A wire feeder rides on top of a welding robot's elbow, and this part carries it. Datum: the flat pad on the elbow, midway between its rear pair of screws; x forward, heights up from the pad.

- Pad: four M6 threads at x 0 and 40, 25 mm to each side.
- The feeder rests on two insulating strips, 20 mm wide, that run lengthwise, centred 62 mm to each side. Their underside lies 56 mm high at x 0 and rises forward at 10°.
- Feeder screws: M6, from below through the strips, at x -70 and 79. They must be reachable with the feeder in place.
- Feeder with plugs: 4.8 kg, its centre about 117 mm above the pad. As the arm accelerates it pulls with up to 200 N in the arm's plane and 90 N sideways.
- Spatter and dust.
- Make 600 a year.

A hat section fits this: a web on the pad, two upright cheeks, and flanges turned outward under the strips. Turned outward, they leave the feeder's screws open from below and from the side.

The larger load, 200 N, acts in the arm's plane. The cheeks stand in that plane and take it on edge. Sideways, 90 N bends them across their 3 mm: 45 N each over half of the 57 mm height is 1.3 Nm, or about 9 MPa over 99 mm of web. The web itself is bent harder. The 200 N act 117 mm above the pad and tip the shelf with 23.4 Nm. Over the 40 mm between the pairs of pad screws that is 585 N on one pair, or 293 N a screw. The cheek's middle stands 21.5 mm outside the screw, which makes 6.3 Nm, or about 105 MPa over some 40 mm of web. Mild steel yields at 235 MPa, so 3 mm is enough.

The cheeks are 96 mm apart outside. That leaves room between them for the pad's screws and puts the flanges, 21 mm wide beyond their bends, under the strips. The 10° lies in the cut of the cheeks, so all four bends are plain right angles. The shelf is laser-cut, bent and powder-coated.

CAD program (CadQuery, mm):

```python
"""Feeder shelf."""

import math
import cadquery as cq

ELBOW_TOP = 181
SHELF_SCREWS = [(x, z) for x in (0, 40) for z in (-25, 25)]
FEEDER_HEIGHT, FEEDER_TILT = 298, 10
FEEDER_LO = (-95, -56, -62)
FEEDER_SCREWS = [(x, z) for x in (-82, 70) for z in (-62, 62)]
INSULATOR = 4
THICKNESS, RADIUS = 3, 3
SETBACK = RADIUS + THICKNESS
SHELF_HALF, SHELF_FLANGE, SHELF_WEB, SHELF_SPAN = 48, 21, (-47, 52), (-143, 92)

web, (x0, x1), (u0, u1) = SHELF_HALF - SETBACK, SHELF_WEB, SHELF_SPAN
top = FEEDER_LO[1] - INSULATOR - SETBACK
diagonal = math.sqrt(0.5)
tilt = math.radians(FEEDER_TILT)
along = (math.cos(tilt), 0, math.sin(tilt))
up = (-math.sin(tilt), 0, math.cos(tilt))
origin = (0, 0, FEEDER_HEIGHT - ELBOW_TOP)
cheek_plane = cq.Plane(origin, along, (0, -1, 0))


def at(u, v):
    """A point of the cheek in x and z, from the feeder's tilted frame."""
    p = cheek_plane.toWorldCoords((u, v, 0))
    return p.x, p.z


# half of the web on the elbow housing, with its bend
half = (
    cq.Workplane("YZ", origin=(x0, 0, 0))
    .moveTo(0, 0)
    .lineTo(web, 0)
    .threePointArc((web + SETBACK * diagonal, SETBACK - SETBACK * diagonal), (SHELF_HALF, SETBACK))
    .lineTo(SHELF_HALF - THICKNESS, SETBACK)
    .threePointArc((web + RADIUS * diagonal, SETBACK - RADIUS * diagonal), (web, THICKNESS))
    .lineTo(0, THICKNESS)
    .close()
    .extrude(x1 - x0)
)

# cheek, with its corners rounded except along the two bends
cheek = (
    cq.Workplane("XZ", origin=(0, SHELF_HALF, 0))
    .polyline([
        (x0, SETBACK), (x1, SETBACK), (x1, SETBACK + 3),
        at(u1 - 3, top - 26), at(u1, top - 3), at(u1, top),
        at(u0, top), at(u0, top - 7), at(-78, top - 17), (x0, SETBACK + 3),
    ])
    .close()
    .extrude(THICKNESS)
    .edges("|Y")
    .filter(lambda e: e.Center().z > SETBACK + 1 and cheek_plane.toLocalCoords(e.Center()).y < top - 1)
    .fillet(2)
)

# flange at the feeder's tilt, with its bend
axis = SHELF_HALF + RADIUS
flange = (
    cq.Workplane(cq.Plane(origin, (0, 1, 0), along))
    .workplane(offset=u0)
    .moveTo(SHELF_HALF - THICKNESS, top)
    .threePointArc((axis - SETBACK * diagonal, top + SETBACK * diagonal), (axis, top + SETBACK))
    .lineTo(axis + SHELF_FLANGE, top + SETBACK)
    .lineTo(axis + SHELF_FLANGE, top + RADIUS)
    .lineTo(axis, top + RADIUS)
    .threePointArc((axis - RADIUS * diagonal, top + RADIUS * diagonal), (SHELF_HALF, top))
    .close()
    .extrude(u1 - u0)
    .faces(">Y")
    .edges(cq.selectors.ParallelDirSelector(cq.Vector(*up)))
    .fillet(2)
)

shelf = half.union(cheek).union(flange).mirror("XZ", union=True)

# screw holes in the web and the flanges
web_holes = cq.Workplane("XY").pushPoints(SHELF_SCREWS).circle(6.6 / 2).extrude(THICKNESS)
flange_holes = (
    cq.Workplane(cq.Plane(origin, along, up))
    .workplane(offset=top + RADIUS)
    .pushPoints(FEEDER_SCREWS)
    .circle(6.6 / 2)
    .extrude(THICKNESS)
)

result = shelf.cut(web_holes).cut(flange_holes)
```
